This part carries the feet of two legs on one corner of a motion platform, 150 a year.

Datum: the middle of the deck's end edge, on its top face; x points inward, z up. The deck is 10 mm steel with a frame 25 mm deep below it. Its end is 139 mm wide, and from there its long sides spread at 30 degrees to the corner's axis.

- The two joint centres are at x = 37.5, y = ±50, z = 87.
- Each joint stands on a flat seat 38 mm from its centre. The seat's normal leans 30 degrees from upright, inward, and heads 30 degrees away from the corner's axis.
- Each joint foot is 70 mm across, with a 35 mm pilot 2.5 mm high and six M4 screws on 56 mm. The uppermost screw lies 4 degrees from the line of steepest slope, away from the corner's axis.
- Each leg pushes or pulls with up to 3.9 kN, as much as 45 degrees off the normal. If its drive fails, it can strike a bumper at either end of its stroke, and then pushes or pulls with up to 12 kN.
- The two joints' places must survive removal and refitting.
- It may be fastened from below, and may overhang the deck's end by 25 mm.

Two slanted seats at exact places ask for one solid piece, bolted on after all welding is done. I mill it from 6061-T6, which cuts fast and weighs about 2.3 kg; steel would weigh nearly three times that.

The body is 160 mm wide and 110 mm long, with its outer corners cut flush with the deck's long sides. Its top is simply the two seat planes, which meet in a ridge, so each seat is one flat cut on an angle plate. A 70 mm foot stays about 7 mm clear of the ridge. Each seat has a 35 mm recess 3 mm deep and six M4 threads 8 mm deep.

The hardest load on a seat is the 12 kN pull at 45 degrees: 8.5 kN straight out, and 8.5 kN sideways at 38 mm above the seat. The recess takes the sideways force. The worst M4 screw gets 8.5 / 6 + 8.5 x 38 / (3 x 28) = 5.3 kN. With 6 mm of screw in it, its thread has about 45 mm² to shear, and at 207 N/mm² strips at about 9 kN. A button-head screw of class 10.9 breaks at 7.3 kN; one of class 8.8, at 5.6 kN, would leave too little, so the feet need class 10.9.

Four M8 screws come from below. The two under the seats go into blind threads, and the two inner ones come out on the slope. Two 8 mm dowels fix its place; one hole is a slot 1.5 mm longer, so their pitch needn't match exactly. A 20 mm lip hangs down 35 mm in front of the deck's end and covers the frame, with 0.5 mm between them.

The part in build123d (millimetres):

```python
"""Corner block.

The origin is the middle of the block's inner end, level with the deck's top face; x points outward, z up.
The brief's datum lies at x = 89.5. The places below count from the machine's middle and from the floor.
"""

import math
from build123d import *

BASE_SIDE, BASE_CORNER = 335, 570  # from the middle to a long side and to a corner flat
CASTOR_H = 82
RAIL = 25
DECK_T = 10
DECK_Z = CASTOR_H + RAIL
DECK_TOP = DECK_Z + DECK_T
LIP_T = 20
BLOCK_IN, BLOCK_W = 460, 160
BLOCK_SCREW = (480, 58)  # from below, into a thread that comes out on the block's slope
DECK_SCREW = (528, 12)
BLOCK_DOWEL, BLOCK_DOWEL_HOLE = (482, 28), (12, 14)  # a blind hole: its depth at size, and drilled
BLOCK_THREAD, BLOCK_SEAT_THREAD = (18, 23), (8, 11)
LOWER_R, LOWER_SPAN, LOWER_Z = 512, 100, 204  # the two joint centres: out from the middle, apart, and up
SEAT_TILT, MOTOR_TWIST = 30, 34  # lean of the joint seats; turn of each leg about itself
FLANGE_PCD = 56
PILOT_D = 35
RECESS_H = 3
FLANGE_SCREW, FLANGE_SCREWS, FIRST_SCREW = 4, 6, 30  # size, count, and the first one's angle in degrees, before MOTOR_TWIST
YOKE_H = 32  # with RING_T, from a joint's centre to its seat
RING_T = 6
LEAD_IN = 0.5
DOWEL_SLIP = 0.03
DOWEL_SLOT = 1.5  # the second dowel hole is so much longer, toward the first
TAP_DRILL = {4: 3.3, 5: 4.2, 6: 5, 8: 6.8, 12: 10.2}
DOWN = (Align.CENTER, Align.CENTER, Align.MAX)
FLIP = Rot(180, 0, 0)


def ring(diameter, start=45, count=4):
    """Holes evenly spaced on a circle."""
    turns = [math.radians(start + 360 * k / count) for k in range(count)]
    return [(diameter / 2 * math.cos(turn), diameter / 2 * math.sin(turn)) for turn in turns]


def flange_holes(turn=0):
    return ring(FLANGE_PCD, FIRST_SCREW + turn, FLANGE_SCREWS)


def pair(spot):
    return [(spot[0], -spot[1]), spot]


def flank(side, x):
    """Half the width, at x, between two long sides that lie so far from the middle."""
    return (2 * side - x) / math.sqrt(3)


def foot_cross(side):
    """A joint's centre, from the machine's middle on the floor, with z square to its seat."""
    return Pos(LOWER_R, side * LOWER_SPAN / 2, LOWER_Z) * Rot(0, 0, -side * 30) * Rot(0, -SEAT_TILT, 0) * Rot(0, 0, side * MOTOR_TWIST)


def block_seat(side):
    """Where a joint's foot stands on the corner block."""
    return Pos(-BLOCK_IN, 0, -DECK_TOP) * foot_cross(side) * Pos(0, 0, -YOKE_H - RING_T)


def bore(diameter, depth, lead_in=0):
    """A hole down from each current location."""
    Cylinder(diameter / 2, depth, align=DOWN, mode=Mode.SUBTRACT)
    if lead_in:
        Cone(diameter / 2, diameter / 2 + lead_in, lead_in, align=DOWN, mode=Mode.SUBTRACT)


def tapped(size, depth, drilled):
    """A blind thread with its tapping hole."""
    bore(size, depth)
    bore(TAP_DRILL[size], drilled)


def dowel_hole(diameter, depth, drilled):
    """A blind hole, reamed to its depth."""
    bore(diameter, depth)
    bore(round(diameter) - 0.2, drilled)


def dowel_slot(place, diameter, depth):
    """The second hole of a pair, drawn out along its x so that the dowels' pitch is free."""
    with BuildPart() as slot:
        with BuildSketch(Plane(place)):
            SlotCenterToCenter(DOWEL_SLOT, diameter)
        extrude(amount=-depth)
    return slot.part


def joint_seat(holes, thread, drilled):
    """Recess and threads for a joint flange, at each current location."""
    bore(PILOT_D, RECESS_H, LEAD_IN)
    with Locations(*holes):
        tapped(FLANGE_SCREW, thread, drilled)


def plan(side, inner, outer, width, origin):
    """A corner piece seen from above: `width` wide, its outer corners flush with the long sides."""
    half = [(inner, width / 2), (2 * side - width / 2 * math.sqrt(3), width / 2), (outer, flank(side, outer))]
    return [(x - origin, -y) for x, y in half] + [(x - origin, y) for x, y in half[::-1]]


BLOCK_OUTLINE = plan(BASE_SIDE, BLOCK_IN, BASE_CORNER, BLOCK_W, BLOCK_IN)
BLOCK_LIP_X, BLOCK_LIP_H = BASE_CORNER - LIP_T - BLOCK_IN, DECK_TOP - CASTOR_H
BLOCK_SCREWS, BLOCK_THREADS, BLOCK_DOWELS = ([(x - BLOCK_IN, y) for x, y in pair(spot)] for spot in (BLOCK_SCREW, DECK_SCREW, BLOCK_DOWEL))

with BuildPart() as block:
    with BuildSketch(Plane.XY.offset(-BLOCK_LIP_H)):
        Polygon(*BLOCK_OUTLINE, align=None)
    extrude(amount=LOWER_Z)
    for side in (-1, 1):
        split(bisect_by=Plane(block_seat(side)), keep=Keep.BOTTOM)
    Box(2 * BLOCK_LIP_X, 2 * BLOCK_W, BLOCK_LIP_H, align=DOWN, mode=Mode.SUBTRACT)
    with Locations(block_seat(-1), block_seat(1)):
        joint_seat(flange_holes(), *BLOCK_SEAT_THREAD)
    with Locations(*[Pos(x, y) * FLIP for x, y in BLOCK_SCREWS]):
        bore(8, LOWER_Z - DECK_TOP)
    with Locations(*[Pos(x, y) * FLIP for x, y in BLOCK_THREADS]):
        tapped(8, *BLOCK_THREAD)
    with Locations(*[Pos(x, y) * FLIP for x, y in BLOCK_DOWELS]):
        dowel_hole(8 + DOWEL_SLIP, *BLOCK_DOWEL_HOLE)
    add(dowel_slot(Pos(*BLOCK_DOWELS[1]) * Rot(0, 0, 90) * FLIP, 8 + DOWEL_SLIP, BLOCK_DOWEL_HOLE[0]), mode=Mode.SUBTRACT)

result = block.part
```
